The core joins a vehicle's polyurethane tyre to its drive axle. Measure along the axle from the tread's middle, outward positive.

- Tyre: moulded on, Ø230 outside, Ø188 and 75 mm wide at its foot (−37.5 to +37.5). It must not creep round or sideways.
- Axle flange: Ø104, face at +30; spigot Ø42 to +44; five M12 threads on Ø74.
- A fixed gearbox snout fills the inside: 67 mm radius at −37.5, narrowing to 49 mm at −2. A Ø110 ring turns with the axle from +4 to +26.
- Load 12 kN upward; torque 370 N m.
- Wet, dirty floors. The wheel is changed in the field after years in place, with hand tools.
- 400 a year, plus spares.

The snout takes up the inside, so the core is a cup: a rim round the snout and a disc at the outer end. Cast in sand from iron, it needs little turning, and the opening widens from Ø162 at the disc to Ø168 at the mouth, so the sand leaves it. The mouth passes the snout with 17 mm to spare. The rim is 10 to 13 mm thick before it is grooved.

The disc lies on the flange at +30 and is 14 mm thick at the bolts. A Ø42 bore centres it, and five Ø13.5 holes pass the M12 bolts. Outside, the face slopes back from the raised middle to the rim.

A wheel that has rusted on for years won't come off by hand, so three M8 holes between the bolts take jacking screws, which push against the flange.

Six grooves, 4 mm wide and 1 mm deep, run round the rim. The polyurethane fills them and is held sideways; against creeping round it relies on the bond, so the rim is blasted and primed, not painted.

The part in OpenSCAD (millimetres):

```openscad
// Wheel core. Its rim is kept free of paint, and is blasted and primed for the tyre.

$fn = 192;
eps = 0.01;

CLEAR_M12 = 13.5;
WHEEL_W = 75;
CORE_D = 188;
DISC_IN = 30;
DISC_OUT = 44;
DISC_D = 116;
DISC_FOOT = 152;
RIM_GROOVES = [6, 18, 30];  // to each side
RIM_GROOVE = [4, 1];  // their width and depth; they key the tyre
WHEEL_SPIGOT = 42;
WHEEL_BOLTS = [37, 5, 0];  // radius, count, first angle
JACK_AT = [-36, 36, 180];

// (diameter, z) or (diameter, z, chamfer)
WHEEL_CORE = [
    [CORE_D - 20, -WHEEL_W / 2, 1],
    [CORE_D, -WHEEL_W / 2],
    [CORE_D, WHEEL_W / 2],
    [DISC_FOOT, WHEEL_W / 2],
    [DISC_D, DISC_OUT],
    [WHEEL_SPIGOT, DISC_OUT, 0.5],
    [WHEEL_SPIGOT, DISC_IN, 1],
    [DISC_D + 2, DISC_IN],
    [CORE_D - 26, DISC_IN - 5, 5]
];

function toward(p, q, distance) = p + (q - p) / norm(q - p) * distance;

// (radius, z) round a turned section
function corners(profile) =
    let (n = len(profile), points = [for (p = profile) [p[0] / 2, p[1]]])
    [for (k = [0 : n - 1])
        each (len(profile[k]) == 2
            ? [points[k]]
            : [for (j = [k + n - 1, k + 1]) toward(points[k], points[j % n], profile[k][2])])];

module rim_grooves() {
    width = RIM_GROOVE[0];
    depth = RIM_GROOVE[1];
    for (z = RIM_GROOVES, side = [-1, 1])
        translate([CORE_D / 2 - depth, side * z - width / 2])
            square([depth + eps, width]);
}

// A hole down through the disc, on the bolt circle
module bore(d, angle) {
    rotate([0, 0, angle])
        translate([WHEEL_BOLTS[0], 0, DISC_IN - eps])
            cylinder(d = d, h = DISC_OUT - DISC_IN + 2 * eps);
}

difference() {
    rotate_extrude()
        difference() {
            polygon(corners(WHEEL_CORE));
            rim_grooves();
        }
    for (k = [0 : WHEEL_BOLTS[1] - 1])
        bore(CLEAR_M12, WHEEL_BOLTS[2] + k * 360 / WHEEL_BOLTS[1]);
    for (a = JACK_AT)
        bore(8, a);  // M8 jacking holes
}
```
